- Holds a drone's propeller on its motor, and stays with the propeller when that is spun off by hand.
- Datum: the motor's flat seat, z up. The propeller's hub stands on it: glass-filled nylon, 15 mm across, 9 mm high, bore reamed to 8.9 mm.
- An M6 x 1 right-hand stud rises 7.5 mm from the seat.
- This rotor turns anticlockwise, seen from above, at 9,000 rpm under full power.
- It then passes on 9 N of lift and 0.155 N m of drag; a fresh pack briefly gives 11.5 N and 0.2 N m.
- Nothing limits the height above the hub.
- 6,000 a year, used outdoors.

Drag holds the propeller back, which turns it clockwise on the stud. A right-hand thread therefore tightens in flight, provided that nut and hub turn as one.

So the nut has a knurled shank, 9.2 mm over its crests, set hot into the 8.9 mm bore. The heat leaves the nylon without hoop stress, and the knurl bites 0.15 mm a side. Damp nylon swells by some 0.3%, which opens the bore by 0.03 mm and takes a tenth of that bite. Crests of 8.95 mm would bite only 0.025 mm a side: the swelling would take over half of it, the knurl's tolerance could take the rest, and the hub would then slip on a round nut that has no flats to hold. The shank is 8.5 mm long in a 9 mm hub. It stops 0.5 mm above the seat, so the cap clamps the hub and the nut never bottoms.

The thread runs 8.7 mm deep, past the end of the stud. The drilling ends 2.7 mm below the crown, which closes the top against dirt. The cap matches the hub's 15 mm and has a 1.5 mm rim under a low dome.

All of this is round, so it is turned from 6061-T6 bar, which is light and takes a clean thread. Clear anodising protects it outdoors.

The model, in build123d:

```python
"""Propeller nut RH. z = 0 is the face that bears on the hub."""

from build123d import *

STUD_D = 6
HUB_BORE = 8.9
NUT_D, NUT_CAP_H, NUT_RIM_H = 15, 4.5, 1.5
NUT_SHANK_D, NUT_SHANK_L = HUB_BORE + 0.3, 8.5  # over the crests of its knurl, which is set hot into the reamed hub and leaves it unstressed
NUT_THREAD_L, NUT_DRILL_L = 8.7, 10.3
NUT_CROWN_R = ((NUT_D / 2) ** 2 + (NUT_CAP_H - NUT_RIM_H) ** 2) / (2 * (NUT_CAP_H - NUT_RIM_H))

shank, thread = NUT_SHANK_D / 2, NUT_THREAD_L - NUT_SHANK_L
with BuildPart() as nut:
    with BuildSketch(Plane.XZ):
        with BuildLine():
            Polyline((0, NUT_CAP_H), (0, NUT_DRILL_L - NUT_SHANK_L), (2.5, NUT_DRILL_L - NUT_SHANK_L), (2.5, thread), (STUD_D / 2, thread),
                     (STUD_D / 2, -NUT_SHANK_L), (shank - 0.4, -NUT_SHANK_L), (shank, 0.4 - NUT_SHANK_L), (shank, 0), (NUT_D / 2, 0), (NUT_D / 2, NUT_RIM_H))
            RadiusArc((NUT_D / 2, NUT_RIM_H), (0, NUT_CAP_H), -NUT_CROWN_R)
        make_face()
    revolve(axis=Axis.Z)

result = nut.part
```
